- The nose of an effusion cell: finishes the front of its shroud and holds that end central on the water jacket.
- Heights count forward from the shroud's front end.
- Shroud: a thin steel tube, 95.6 mm outside over its last 7.5 mm.
- Water jacket: 93 mm across up to -1 mm, then ends in a spigot 84 mm outside and 81 mm inside, from -1 to 4 mm. Shroud and nose slide over it together, from the front.
- Furnace: its shield, 77.5 mm across, ends at 7 mm. A retainer with lugs 79.9 mm across their corners goes in and out through the nose at each recharge.
- The cell enters the chamber nose first through a 110 mm opening.
- Vacuum inside and out, 200 °C bakes, metal vapour close by. No pressure load.
- 60 a year.

Two diameters have to be joined here, the shroud's and the jacket's, and one ring turned from 316L can be true to both.

At the rear, a socket of 95.7 mm takes 7 mm of the shroud. Three 1.5 mm holes through its wall are for plug welds; the joint seals nothing, so it needs no seam. Further in, a bore of 84.6 mm runs on the jacket's spigot with 0.3 mm of play per side. A 1 mm chamfer helps it on.

The front lip is 2 mm thick with an 81 mm bore, level with the jacket's. The retainer's lugs pass it with 0.55 mm per side. Between lip and spigot 1.5 mm stays free, and 1 mm between the jacket's shoulder and the step at the socket's end, so that jacket and shroud can lengthen by different amounts. The jacket may outgrow the shroud by that 1 mm.

The ring ends 0.5 mm beyond the furnace's shield and so guards its edge. Outside it narrows from 97.8 mm to 88 mm, which leads the cell into the opening.

CAD program (CadQuery, mm):

```python
"""End ring. z points forward from its rear end, which lies 7 mm behind the shroud's front end."""

import math

import cadquery as cq

EDGE = 0.5
SLIP = 0.1  # play on the diameter of what slips together
LEAD_IN = 1
NOSE_D, NOSE_L, NOSE_BAND, NOSE_TIP_D = 97.8, 14.5, 8.5, 88
PLUG_WELD_D, PLUG_WELD_Z, PLUG_WELD_ANGLES = 1.5, 4, (15, 135, 255)
NOSE_SEAT_D, NOSE_LAP, NOSE_BORE, NOSE_MOUTH, NOSE_LIP = 95.6, 7, 84.6, 81, 2


def radial(r, z, angle=0):
    """A place whose z points away from the axis."""
    x, y = math.cos(math.radians(angle)), math.sin(math.radians(angle))
    return cq.Plane(origin=(r * x, r * y, z), xDir=(0, 0, -1), normal=(x, y, 0))


def cross_hole(body, d, z, r0, r1, angles=(0,)):
    for a in angles:
        body = body.cut(cq.Workplane(radial(r0, z, a)).circle(d / 2).extrude(r1 - r0))
    return body


def turned(points):
    """Revolves an outline of (diameter, z) points."""
    return (
        cq.Workplane("XZ")
        .polyline([(d / 2, z) for d, z in points])
        .close()
        .revolve(360, (0, 0), (0, 1))
    )


NOSE_OUTSIDE = [(NOSE_D, 0), (NOSE_D, NOSE_BAND), (NOSE_D - 3, NOSE_BAND + EDGE), (NOSE_TIP_D, NOSE_L)]
NOSE_INSIDE = [(NOSE_SEAT_D + SLIP, 0), (NOSE_SEAT_D + SLIP, NOSE_LAP), (NOSE_BORE + 2 * LEAD_IN, NOSE_LAP),
               (NOSE_BORE, NOSE_LAP + LEAD_IN), (NOSE_BORE, NOSE_L - NOSE_LIP), (NOSE_MOUTH, NOSE_L - NOSE_LIP), (NOSE_MOUTH, NOSE_L)]

ring = turned(NOSE_OUTSIDE + NOSE_INSIDE[::-1])
ring = cross_hole(ring, PLUG_WELD_D, PLUG_WELD_Z, 0, NOSE_D, PLUG_WELD_ANGLES)

result = ring
```
